- Holds a three-phase thermal overload relay, 37 to 50 A at 400 V, with its trip switch.
- Datum: the stop key's axis (x, y) on the mounting plate. M4 screws at (-106, -14) and (21, -20).
- A contactor fills the space left of x = -17 and above y = 9.5.
- Poles at x = -89, -69, -49. Copper links, 8 mm wide, enter from above at 83.5 mm height; motor terminals lie at y = -44.5, 22 mm up.
- Bimetal strips at y = -21.5 stand from 34 to 87 mm height, in heater coils 12 mm wide and 23 mm long, near 145 °C (estimated).
- The strips push slides at 84 mm height. Tripping takes 1.24 to 2.27 mm.
- Switch: 7 mm contact strips at x = ±8, 79 mm up, screws at y = ±16 and ±24. A 3 mm rocker shaft lies along y at 79.5 mm.
- The key travels 4 mm and needs a firm stop; 25 N.
- 20,000 a year.

Tripping hangs on one to two millimetres of strip travel, so strips, slides, latch and switch all locate in one moulding, and no joint between housings adds its error. Flame-retardant nylon with 30% glass insulates the poles and stays stiff when warm.

The strips set the depth: their tips reach 87 mm, and the case is 90.5 mm deep. Each pole has its own room, 18 × 40 mm at the top, which leaves air round the 12 × 23 mm heater. Below the slides, walls at least 2 mm thick part the phases.

Three main floors serve three jobs: 22 mm for the power parts, 63 mm for the switch and 84 mm for the slides. The switch part is 32 mm wide and reaches up beside the contactor to y = 33.5. Below y = -37 the case steps down to 50.5 mm over the motor terminals.

Under each floor the back is cored out to leave 2.5 mm, since solid blocks would sink and warp. All rooms open to front or back, so the mould needs no slides. The rocker's bearing posts also stop the key.

The part in CadQuery (millimetres):

```python
"""Relay housing."""

import cadquery as cq

DRAFT, DEEP_DRAFT, WALL, ROOT_R, PLAY = 0.5, 1, 2.5, 0.6, 0.2
COLLAR_HOLE = 4.9
BUTTON_X = 37
TRAVEL = 5.5
ROD_GAP = 1.5
CONTACTOR_AT = (-22, 30.5)
DECK_Z = 81.5
BODY_H = 110
EAR_T = 4.3
PITCH, CHAMBER_W = 20, 17.6
POLES = [(i - 1.5) * PITCH for i in range(3)]
BAR_W = 12
BAR_T = 2
STRIP_W = 7
PIP_H = 1
STRIP_FIX_Y = 16
STRIP_SCREW_Y = 24
CONTROL_BRIDGE = (7, 23, 4, 1)
TOWER = (15, 10)
CAGE = (13, 11)
CAGE_FLOOR = 2.5
TONGUE_W = 8
PILOT, FIX_HOLE, BOSS_D = 2.4, 3.2, 6.2  # pilot and boss for 2.9 tapping screws; the hole passes the M3 screws of the strips' supports
PHASES = [x + CONTACTOR_AT[0] - BUTTON_X for x in POLES]
CASE, SWITCH_END, CASE_H, SHELF_Y = (-101, 16, -37, 9), 33.5, 90.5, -52.5
SEAT_Z, WELL_Z, SLIDE_Z, SLIDE_T, SLIDE_W = 22, 63, 84, 1.5, 9.6
ROOF_Z, WALL_X = SEAT_Z + BODY_H - DECK_Z, PHASES[-1] + PITCH / 2
LOAD_FIX, LINK_FIX, LOAD_Y, LOAD_END = (0, -35.5), (2.5, -4.5), -44.5, -26
RELAY_FEET, LID_SCREWS, ROOF_SCREW = [(-106, -14), (21, -20)], [(0, 16), (0, -16), (-24, -12)], (PHASES[0] + PITCH / 2, LOAD_Y)
ROW_Y = -21.5
SUPPORT_W = 22
ANCHORS = [(-4.5, 0), (-4.5, 7.4)]
SUPPORT_Z = SEAT_Z + BAR_T
FOLLOW_Y = ROW_Y - 5
PEG_D = 3
LATCH_W = 9
LATCH_POST = -28
TAIL_X = -16
DIAL_AT = (-22.5, FOLLOW_Y - 1.5)
CAM_PIVOT = 1.3
SWITCH_Z = 79
PIVOT_Z = 79.5
ROCKER_ARM = 8
BREAK_Z = SWITCH_Z - 2 * PIP_H - CONTROL_BRIDGE[3]
STEM_D = 2.8
KEY_T = 3
KEY_TRAVEL = TRAVEL - ROD_GAP
SIDES, MIDDLE = (1, -1), [(0, 0)]


def boss(size, z0, z1, at=MIDDLE, r=0, end_r=0, draft=DRAFT):
    """A drafted extrusion that narrows from z0 to z1. size: a diameter, (width, height) or (x0, x1, y0, y1).
    r rounds its corners, end_r the edges at z1."""
    if not isinstance(size, tuple):
        plan = cq.Sketch().push(at).circle(size / 2)
    elif len(size) == 2:
        plan = cq.Sketch().push(at).rect(*size)
    else:
        x0, x1, y0, y1 = size
        centres = [(x + (x0 + x1) / 2, y + (y0 + y1) / 2) for x, y in at]
        plan = cq.Sketch().push(centres).rect(x1 - x0, y1 - y0)
    if r:
        plan = plan.reset().vertices().fillet(r)
    solid = (
        cq.Workplane("XY", origin=(0, 0, z0))
        .placeSketch(plan)
        .extrude(abs(z1 - z0), combine=False, taper=draft)
    )
    if end_r:
        solid = solid.faces(">Z").edges().fillet(end_r)
    return solid if z1 > z0 else solid.mirror("XY", (0, 0, z0))


def slab(size, z0, z1, at=MIDDLE):
    return boss(size, z0, z1, at, draft=0)


def grown(size, by):
    if len(size) == 2:
        return (size[0] + 2 * by, size[1] + 2 * by)
    return (size[0] - by, size[1] + by, size[2] - by, size[3] + by)


def both_ends(xs, y):
    return [(x, s * y) for x in xs for s in SIDES]


def cage_seats(body, z, at):
    """Wells and ribs that take the terminal boxes' tightening torque and the cable's pull."""
    ribs = [(x + a * (CAGE[0] / 2 + 1.65), y + b * (CAGE[1] / 2 - 1.2)) for x, y in at for a in SIDES for b in SIDES]
    return (
        body.union(boss(grown(CAGE, 2), z, z - CAGE_FLOOR - 2, at))
        .union(boss((3, 2), z, z + 14, ribs))
        .cut(boss(grown(CAGE, 0.15), z, z - CAGE_FLOOR - PLAY, at))
    )


def screw_wells(body, z, at):
    return body.union(boss(BOSS_D, z, z - 11, at)).cut(boss(PILOT, z, z - 9, at))


left, right, low, high = CASE
phases, guide = [(x, 0) for x in PHASES], SLIDE_Z + SLIDE_T
arms, partition, key_stop = (ROCKER_ARM, -ROCKER_ARM), PHASES[0] + PITCH / 2, CASE_H - KEY_T - KEY_TRAVEL
switch = (-right, right, low, SWITCH_END)

body = (
    boss(CASE, 0, CASE_H)
    .union(boss(switch, 0, CASE_H))
    .union(boss((left, WALL_X + 2, SHELF_Y, low + 2), 0, ROOF_Z))
    .union(boss((13, 10), 0, EAR_T, [(x + s * 1.5, y) for s, (x, y) in zip(SIDES, RELAY_FEET)], r=2))
)

# rooms of the slides, the phases, the load terminals and the switch
body = (
    body.cut(boss(grown(CASE, -2.7), CASE_H, SLIDE_Z))
    .cut(boss((-9, 9, low + 3, high - 3), SLIDE_Z, SEAT_Z, phases, r=1.2))
    .cut(boss((-CHAMBER_W / 2, CHAMBER_W / 2, SHELF_Y - 1, low), ROOF_Z, SEAT_Z, phases))
    .cut(boss((BAR_W + 1.6, 10), CASE_H, SEAT_Z, [(x, low) for x in PHASES]))
    .cut(boss((TONGUE_W + 0.6, 8), CASE_H, DECK_Z - 0.5, [(x, high) for x in PHASES]))
    .cut(boss(grown(switch, -2.7), CASE_H, WELL_Z))
    .cut(boss((STRIP_W + 1, 8), CASE_H, SWITCH_Z - 1, [(x, y) for x in arms for y in switch[2:]]))
)

# cored out from behind
for size, floor in (
    ((left + WALL, WALL_X - WALL, SHELF_Y + WALL, high - WALL), SEAT_Z),
    ((WALL_X + 1, 0.5 - right, low + WALL, high - WALL), SLIDE_Z),
    (grown(switch, -WALL), WELL_Z),
):
    body = body.cut(boss(size, 0, floor - WALL, r=2.5, end_r=ROOT_R, draft=DEEP_DRAFT))
body = (
    body.union(boss((TAIL_X - 3.5, TAIL_X + 2, -4.5, 4.5), SLIDE_Z, SLIDE_Z - 7))  # bay of the rocker's tail
    .cut(boss((TAIL_X - 1.3, TAIL_X + 4, -2.5, 2.5), SLIDE_Z, SLIDE_Z - 5))
)

# poles: terminal seats, kerbs that keep the terminals straight, pads of the strips' supports
body = body.union(boss(BOSS_D + 0.4, SEAT_Z, ROOF_Z, [ROOF_SCREW]))
body = screw_wells(body, SEAT_Z, [(x + u, y) for x in PHASES for u, y in (LOAD_FIX, LINK_FIX)])
body = cage_seats(body, SEAT_Z, [(x, LOAD_Y) for x in PHASES])
body = (
    body.cut(boss(PILOT, ROOF_Z, ROOF_Z - 9, [ROOF_SCREW]))
    .cut(boss(2.8, SEAT_Z - WALL, ROOF_Z - 11, [ROOF_SCREW]))
    .union(slab((PITCH, 2), SEAT_Z, SEAT_Z + 1.5, [(x, LOAD_END - 2) for x in PHASES]))
    .cut(slab((BAR_W + PLAY, 2), SEAT_Z, SEAT_Z + 1.5, [(x, LOAD_END - 2) for x in PHASES]))
    .union(slab((-9, 0.5, LOAD_END + 0.5, ROW_Y + SUPPORT_W / 2), SEAT_Z, SUPPORT_Z, phases))
    .cut(slab(FIX_HOLE, SEAT_Z - WALL, SUPPORT_Z, [(x + u, ROW_Y + v) for x in PHASES for u, v in ANCHORS]))
)

# switch: terminal posts, ways of the bridges and their guides, rocker bearings that also stop the key, barrier
for y, post, bore in ((STRIP_FIX_Y, BOSS_D + PLAY, PILOT), (STRIP_SCREW_Y, COLLAR_HOLE + 2.6, COLLAR_HOLE)):
    body = (
        body.union(boss(post, WELL_Z, SWITCH_Z, both_ends(arms, y)))
        .cut(boss(bore, SWITCH_Z, SWITCH_Z - 12, both_ends(arms, y)))
    )
body = (
    body.union(boss((1.5, TOWER[1]), WELL_Z, BREAK_Z + 1, [(x + s * 3, 0) for x in arms for s in SIDES]))
    .union(boss(BOSS_D, WELL_Z, WELL_Z - 8, [(x, 0) for x in arms]))
    .cut(slab(STEM_D + PLAY, WELL_Z, WELL_Z - 8, [(x, 0) for x in arms]))
    .union(boss((6.6, 2.8), WELL_Z, key_stop, both_ends([0], 3.5)))
)
for y0, y1 in ((low + 1.7, -8.8), (8.8, SWITCH_END - 1.7)):
    body = body.union(boss((-1, 1, y0, y1), WELL_Z, CASE_H))
body = body.cut(boss((PEG_D + PLAY, 12), key_stop, PIVOT_Z - PEG_D / 2 - 0.1))

# guides of slides and latch, the latch spring's post, the cam's footstep
body = (
    body.union(
        slab((1.6, 3), SLIDE_Z, guide, [(x, ROW_Y + s * (SLIDE_W + 1.9)) for x in (partition, WALL_X + 2) for s in SIDES])
    )
    .union(slab((18, 2), SLIDE_Z, guide, both_ends([LATCH_POST + 2], LATCH_W / 2 + 1 + PLAY)))
    .union(boss((2, 5), SLIDE_Z, CASE_H - PLAY, [(LATCH_POST - 1, 0)]))
    .cut(slab(PEG_D + PLAY, SLIDE_Z, SLIDE_Z - CAM_PIVOT, [DIAL_AT]))
    .union(boss(BOSS_D + 0.4, WELL_Z, CASE_H, LID_SCREWS[:2]))
    .cut(boss(3, WELL_Z - WALL, CASE_H - 11, LID_SCREWS[:2]))
    .union(boss(BOSS_D, SLIDE_Z, CASE_H, LID_SCREWS[2:]))
    .union(slab(BOSS_D, SLIDE_Z, CASE_H - 11, LID_SCREWS[2:]))
    .cut(slab(PILOT, CASE_H, CASE_H - 9, LID_SCREWS))
    .cut(slab(4.5, 0, EAR_T, RELAY_FEET))
)

result = body
```
